- Backs a plastic stripping comb along its whole length, so that its middle teeth press on a pasta roller as firmly as its end teeth.
- Datum: mid-length between two side plates, whose inner faces are 141 mm apart and which are 1.21 mm thick.
- Square holes in the plates and a square tunnel through the comb: all 6.55 mm, the plates' corners rounded to 0.5 mm.
- Caps beyond the plates close the space 11.0 mm from one inner face and 12.2 mm from the other. They are the only endwise stops.
- Load: about 27 N, spread over the comb. Bow well under the teeth's 0.5 mm of spring.
- Fitting: pushed through plate, comb and plate from one end. The comb then hangs up to 0.5 mm out of line and has to be drawn over.
- Near food, brushed clean. 60,000 a year.

Stiffness decides the section. A 6.35 mm square tube of 304 stainless with a 0.5 mm wall has a second moment of 65 mm⁴. Under 27 N spread over 141 mm it bows about 0.08 mm, a sixth of the teeth's spring. Solid bar would be heavier for stiffness that isn't needed.

The tube slides in the holes with 0.2 mm of play, and its square section keeps the comb from turning. It is 163.2 mm long in a space of 164.2 mm, so the caps keep it in with 1 mm of float and no fastener.

Both ends are sawn at 45°. The slope meets the edge of the comb's tunnel and draws the comb into line as the bar goes in. Even the short side of the mitred bar is 150.5 mm long and passes right through both plates. Sawing and brushing the ends is all the work it needs.

The part in FreeCAD (millimetres):

```python
"""Comb bar. Z runs along it from its own mid-length. With the float shared evenly, that lies 0.6 mm
from mid-length between the plates, toward the cap that leaves 12.2 mm."""

import math

import FreeCAD as App
import Part
from FreeCAD import Vector

SPAN = 141
FREE_CAP_TOP = 12.6
DRIVE_CAP_TOP = 14.2
FREE_WALL = 1.6
DRIVE_WALL = 2
BAR_W = 6.35
BAR_WALL = 0.5
BAR_MITRE = 45
BAR_FLOAT = 1
FREE_ROOM, DRIVE_ROOM = FREE_CAP_TOP - FREE_WALL, DRIVE_CAP_TOP - DRIVE_WALL
BAR_L = FREE_ROOM + SPAN + DRIVE_ROOM - BAR_FLOAT  # the caps shut the bars in

short_end = BAR_L / 2 - BAR_W * math.tan(math.radians(BAR_MITRE))

profile = Part.makePolygon([
    Vector(-BAR_W / 2, -BAR_W / 2, -BAR_L / 2),
    Vector(BAR_W / 2, -BAR_W / 2, -short_end),
    Vector(BAR_W / 2, -BAR_W / 2, short_end),
    Vector(-BAR_W / 2, -BAR_W / 2, BAR_L / 2),
    Vector(-BAR_W / 2, -BAR_W / 2, -BAR_L / 2),
])  # the slope meets the edge of the comb's tunnel, and draws the teeth onto their roller
bar = Part.Face(profile).extrude(Vector(0, BAR_W, 0))

long_edges = [e for e in bar.Edges if abs(e.tangentAt(e.FirstParameter).z) > 0.99]
bar = bar.makeFillet(BAR_WALL, long_edges)

bore_w = BAR_W - 2 * BAR_WALL
bar = bar.cut(Part.makeBox(bore_w, bore_w, BAR_L, Vector(-bore_w / 2, -bore_w / 2, -BAR_L / 2)))

result = bar
Part.show(result)
```
